This piece brings lotion from the bottom of a bottle up to the pump. Its datum is the stop inside the pump's socket, where its upper end rests.

- The socket is 10 mm deep, open downward, and narrows from 5.8 mm at its mouth to 5.6 mm at the stop. A small bead inside it can bite into a soft wall. The joint must be airtight without glue.
- Above the stop the lotion passes a 3 mm hole.
- The bottle's inside floor is 81 mm below the stop. The bottle is 53.6 mm across inside.
- No more than 15 ml may be left when the pump starts to draw air.
- The floor must never block the inlet.
- It stands in lotion or liquid soap for years.
- 200,000 are needed a year.

A constant section can be extruded and cut, which is the cheapest route for a plain pipe. LDPE is soft enough to squeeze into the socket and seal there, and a grade that resists stress cracking stands soap.

The outside is 6 mm, so the socket grips it by 0.1 mm a side at the mouth and nearly 0.2 mm at the stop. The wall is 1 mm. That leaves a 4 mm bore, wider than the 3 mm hole above, so the tube is not the narrowest place.

The lower end is cut at 30 degrees. Its tip hangs 2 mm above the floor, and even if the tip touched, the slant would stay open. The pump draws air once the level falls below the top of the slanted opening, 4.9 mm above the floor. Over 53.6 mm of inside diameter that leaves about 11 ml at most.

The model, in FreeCAD:

```python
"""Dip tube. Origin: its upper end."""

from math import radians, sin, tan

import FreeCAD as App
import Part
from FreeCAD import Vector

WALL = 1.2
BASE_T = 9
RIM_Z = 138.5
BARREL_L = 45
TUBE_D = 6
TUBE_WALL = 1
TUBE_SLANT = 30
TUBE_GAP = 2
GASKET_SQUEEZED = 1
BALL_D = 4
BALL_LIFT = 1.5
SEAT_ANGLE, THROAT_D, THROAT_L = 30, 3, 0.8
HOUSING_Z = RIM_Z + GASKET_SQUEEZED  # underside of the flange
LEDGE_Z = HOUSING_Z - BARREL_L
SPRING_Z = LEDGE_Z + WALL
INLET_Z = SPRING_Z - BALL_LIFT - BALL_D / 2
SEAT_SLOPE = tan(radians(SEAT_ANGLE))
THROAT_DROP = BALL_D / 2 / sin(radians(SEAT_ANGLE)) - THROAT_D / 2 / SEAT_SLOPE  # under a ball's centre
TUBE_Z = INLET_Z - THROAT_DROP - THROAT_L
TUBE_L = TUBE_Z - BASE_T - TUBE_GAP - TUBE_D / 2 * tan(radians(TUBE_SLANT))

slant_rise = TUBE_D * tan(radians(TUBE_SLANT))
slanted_end = Part.Face(Part.makePolygon([
    Vector(-TUBE_D, -TUBE_D, -TUBE_L - slant_rise),
    Vector(TUBE_D, -TUBE_D, -TUBE_L + slant_rise),
    Vector(TUBE_D, -TUBE_D, -TUBE_L - 2 * TUBE_D),
    Vector(-TUBE_D, -TUBE_D, -TUBE_L - 2 * TUBE_D),
    Vector(-TUBE_D, -TUBE_D, -TUBE_L - slant_rise),
])).extrude(Vector(0, 2 * TUBE_D, 0))

down = Vector(0, 0, -1)
outside = Part.makeCylinder(TUBE_D / 2, TUBE_L + TUBE_D, Vector(0, 0, 0), down)
bore = Part.makeCylinder(TUBE_D / 2 - TUBE_WALL, TUBE_L + TUBE_D, Vector(0, 0, 0), down)
tube = outside.cut(bore).cut(slanted_end)

result = tube
Part.show(result)
```
